Children throw paper balls at this plate, which stands on the mast of a two-wheeled balancing robot. The datum is the lower fixing hole, on the mast's front face, 207 mm above the floor.
- Mast holes of 7.7 mm at 0 and 20 up; the mast is 4.5 thick there.
- Two pins go in from the front: shank 7.76 x 8, half a collar of 8.2 under the head, head 8.6 across and 5 high.
- The robot may be 350 high and 220 wide.
- Big enough to hit: at least 60 wide and 90 high.
- Some spare building-system holes on the 10 mm grid (7.7 at the waist), two of them near the top corners.
- Every gram up here makes balancing harder.
- 30,000 a year.

The plate is 76 wide and 111 high, narrow at the foot and spread at the top, where the balls are aimed. Its tip comes to about 313 above the floor.

For low mass it is a faceted shell in yellow ABS, 1.5 thick and injection moulded, with large windows cut through it. Its ridge is 11.6 deep at mid height, which gives the thin skin its stiffness.

The pins set the foot. Of their 8 mm shank the mast takes 4.5, so each head must seat 3.5 above the mast. A counterbore of 8.8 leads there, followed by a step for the collar and 2.9 of bore that widens only from 7.70 to 7.75, so it grips the shank all along. Two pins also keep the plate from turning.

Seven spare holes remain, five up the middle and one near each top corner. The mould's halves meet in the windows and holes, so it needs no slides.

CAD program (CadQuery, mm):

```python
"""Target. The origin is the datum, the lower fixing hole on the mast's front face; Y runs up the mast and Z forward."""

import math
import cadquery as cq

DRAFT = 0.5  # degrees, on the walls along the mould's pull; the low walls of the outline and the windows go without
LEAN, BORE_LEAN = math.tan(math.radians(DRAFT)), math.tan(math.radians(0.6))  # a peg hole has a little more
BOTH = (1, -1)
PITCH = 10
PLAY = 0.1  # the recess at a hole's mouth is this much narrower at its floor
HOLE, HOLE_TOP, MOUTH, MOUTH_DEEP = 7.7, 7.82, 8.4, 0.6  # a bore at its waist and at its ends, and the recess at each mouth for the collar of a peg or pin
BOSS_D, WAIST = 9.8, 2.8  # a panel's boss, and where the mould's pins meet in it
SKIN = 1.5
TARGET_OUTLINE = [(5.6, -5.6), (19, 58), (38.2, 101.5), (35.5, 105.1), (27.5, 105.1), (24.8, 102.8), (10, 85.3)]
TARGET_FACETS = [((0, -5, 4.2), (5, -5, 4.2), (0, 55, 11.6)), ((0, 55, 11.6), (5, 55, 11.6), (0, 105, 5.5)),
                 ((4.5, -5, 4.2), (8, 55, 11.6), (19.5, 57, 2.9)), ((8, 55, 11.6), (36, 105, 5.5), (19.5, 57, 2.9))]
TARGET_WINDOWS = [[(24.5, 96.5), (26.5, 95), (22, 87.5), (21, 83.5), (18, 75.5), (17.5, 84), (19, 90.5)],
                  [(16, 86), (15.3, 78), (14.5, 71), (10, 64), (10, 71.5), (11.8, 81.5)],
                  [(24, 78.5), (25, 77.5), (18, 60.5), (11.5, 58.5), (13.8, 63), (17, 64.3), (20.3, 72.8)],
                  [(9.3, 54), (16.8, 56), (15.8, 50.8), (11.6, 48.3), (8.3, 25), (6.5, 25)]]
TARGET_HOLES, TARGET_PINS, TARGET_TIP = (0, 10, 20, 40, 60, 70, 80), (0, 20), (30, 100)
TARGET_SEAT, TARGET_SEAT_D, TARGET_SEAT_BOSS, TARGET_SHORT = 3.5, 8.8, 11, 1.8


def turned(*points):
    """The round about Z whose outline runs through the (radius, z) points."""
    return cq.Workplane("XZ").polyline(points).close().revolve(360, (0, 0), (0, 1))


def mirrored(half):
    return [*half, *[(-x, y) for x, y in half[::-1]]]


def prism(points, z0, z1):
    return cq.Workplane("XY", origin=(0, 0, z0)).polyline(points).close().extrude(z1 - z0)


def hole_outline(waist):
    """Outline (radius, depth) of a peg hole from its mouth to its waist."""
    top = max(HOLE_TOP / 2, HOLE / 2 + BORE_LEAN * (waist - MOUTH_DEEP))
    return [(0, 0), (MOUTH / 2, 0), ((MOUTH - PLAY) / 2, MOUTH_DEEP), (top, MOUTH_DEEP), (HOLE / 2, waist)]


def open_socket(high):
    """A peg hole that opens out again, with draft, above its waist."""
    return turned(*hole_outline(WAIST), (HOLE / 2 + BORE_LEAN * (high - WAIST), high), (0, high))


def flip(facet):
    """The facet with its mirror image."""
    return [tuple((s * x, y, z) for x, y, z in facet) for s in BOTH]


def roof(facets, wall):
    """The solid under all these facets, each let down by wall."""
    solid = cq.Workplane("XY").box(140, 200, 50).translate((0, 30, 5))
    for facet in facets:
        a, b, c = [cq.Vector(*p) for p in facet]
        normal = (b - a).cross(c - a).normalized()
        normal = normal * math.copysign(1, normal.z)
        plane = cq.Plane(origin=a - normal * wall, normal=normal)
        solid = solid.cut(cq.Workplane(plane).box(600, 600, 300, centered=(True, True, False)))
    return solid


def roofs(groups, wall=0):
    first, second = [roof(facets, wall) for facets in groups]
    return first.union(second)


TARGET_ROOFS = [[*TARGET_FACETS[:2], *flip(flank)] for flank in TARGET_FACETS[2:]]
TARGET_PLACES = [(0, v) for v in TARGET_HOLES] + [(s * TARGET_TIP[0], TARGET_TIP[1]) for s in BOTH]


def oval(at, holes, angle, z0, z1):
    """One drafted boss round a row of holes."""
    return (
        cq.Workplane("XY", origin=(*at, z0))
        .slot2D((holes - 1) * PITCH + BOSS_D, BOSS_D, angle)
        .extrude(z1 - z0, taper=-DRAFT)
    )


def rounds(d, places, z0, z1):
    """Drafted round bosses of diameter d at z0, widening toward z1."""
    return cq.Workplane("XY", origin=(0, 0, z0)).pushPoints(places).circle(d / 2).extrude(z1 - z0, taper=-DRAFT)


plate = roofs(TARGET_ROOFS).intersect(prism(mirrored(TARGET_OUTLINE), 0, 15)).cut(roofs(TARGET_ROOFS, SKIN))
for window in TARGET_WINDOWS:
    for s in BOTH:
        plate = plate.cut(prism([(s * x, y) for x, y in window], 0, 15))

# The bosses, ending inside the skin
seats = [(0, v) for v in TARGET_PINS]
singles = [p for p in TARGET_PLACES if p[0] or p[1] == TARGET_HOLES[3]]
bosses = (
    oval((0, TARGET_HOLES[1]), 3, 90, 0, 15)
    .union(oval((0, TARGET_HOLES[5]), 3, 90, TARGET_SHORT, 15))
    .union(rounds(BOSS_D, singles, TARGET_SHORT, 15))
    .union(rounds(TARGET_SEAT_BOSS, seats, 0, 15))
    .intersect(roofs(TARGET_ROOFS, SKIN / 3))
)
plate = plate.union(bosses)

# the pins' heads seat here and stand out of the ridge, by 3.7 below and 1.2 above, over a short bore that grips all along
step = TARGET_SEAT - MOUTH_DEEP
seat = turned(
    (0, 0),
    (HOLE / 2 + LEAN * step, 0),
    (HOLE / 2, step),
    (MOUTH / 2, step),
    (MOUTH / 2 + LEAN * MOUTH_DEEP, TARGET_SEAT),
    (TARGET_SEAT_D / 2, TARGET_SEAT),
    (TARGET_SEAT_D / 2 + LEAN * (15 - TARGET_SEAT), 15),
    (0, 15),
)
socket = open_socket(15)
for p in TARGET_PLACES:
    plate = plate.cut((seat if p in seats else socket).translate((*p, 0)))

result = plate
```
